The digging head of a robot hinges on two short pins, one to each lift arm.

Measured along the pin from the outside of the first ear:
- ears at 0 to 8 mm and 34 to 42 mm, both bored 25 mm;
- the arm's boss between them, with a bronze bush 25 mm long and about 25.04 mm in bore;
- two M6 threads in the first ear, 21 mm above and below the axis. That ear is round, with a 32 mm radius.

Duty:
- up to 8 kN across the pin when the head is stuck and both cylinders pull;
- 30° of swing, under dirty water;
- all wear must fall on the bush, so the pin may not turn in the ears.

120 a year.

Dirty water would pit plain steel and the pits would file away the bronze, so the pin is 304 stainless, turned from bar.

Its shank is 24.95 mm, an easy push fit through ears and bush. Under 8 kN the bush sees 8,000 / (25 × 25) = 13 MPa. Bending between the ears is about 28 MPa, so strength does not decide the diameter; the bush's surface matters more.

To stop it turning, the pin has a flat head, 56 mm across and 5 mm thick, with two 6.6 mm holes over the ear's threads. The same two screws keep it from sliding out, so the far end needs no clip or nut. The head stays inside the ear's 64 mm round.

The shank is 44 mm long and stands 2 mm proud of the second ear. Its 1 mm chamfer is therefore outside the bearing length.

The part in build123d (millimetres):

```python
"""Pivot pin: z = 0 is the outside of the first ear; the shank runs from there towards -z, and y points up."""

from math import cos, radians, sin
from build123d import *

CLEAR = {3: 3.4, 4: 4.5, 5: 5.5, 6: 6.6, 8: 9, 10: 11, 12: 13.5, 16: 17.5, 20: 20.5, 22: 22.5, 36: 36.5}
SLIP = 0.05
PIVOT_D = 25
PIVOT_EAR_T = 8
PIVOT_SCREWS = 42
ARM_BOSS_W = 24
ARM_GAP = ARM_BOSS_W + 2


def polar(r, angle):
    return r * cos(radians(angle)), r * sin(radians(angle))


def ring(pcd, count, start=0):
    return [polar(pcd / 2, start + 360 * k / count) for k in range(count)]


def outline(*points, plane=Plane.XY):
    """A closed outline through points (x, y) or (x, y, corner radius)."""
    area = sum(a[0] * b[1] - a[1] * b[0] for a, b in zip(points, points[1:] + points[:1]))
    with BuildSketch(plane) as sketch:
        Polygon(*[p[:2] for p in points[::1 if area > 0 else -1]], align=None)
        for x, y, radius in (p for p in points if len(p) == 3):
            fillet(sketch.vertices().sort_by_distance((x, y, 0))[0], radius)
    return sketch.sketch


def half_section(*points):
    """Points (radius, height), to revolve about z."""
    return outline(*points, plane=Plane.XZ)


r, length = (PIVOT_D - SLIP) / 2, ARM_GAP + 2 * PIVOT_EAR_T + 2
with BuildPart() as part:
    revolve(half_section((0, -length), (r - 1, -length), (r, 1 - length), (r, 0), (28, 0), (28, 4.5), (27.5, 5), (0, 5)))
    with Locations(ring(PIVOT_SCREWS, 2, 90)):
        Hole(CLEAR[6] / 2)

result = part.part
```
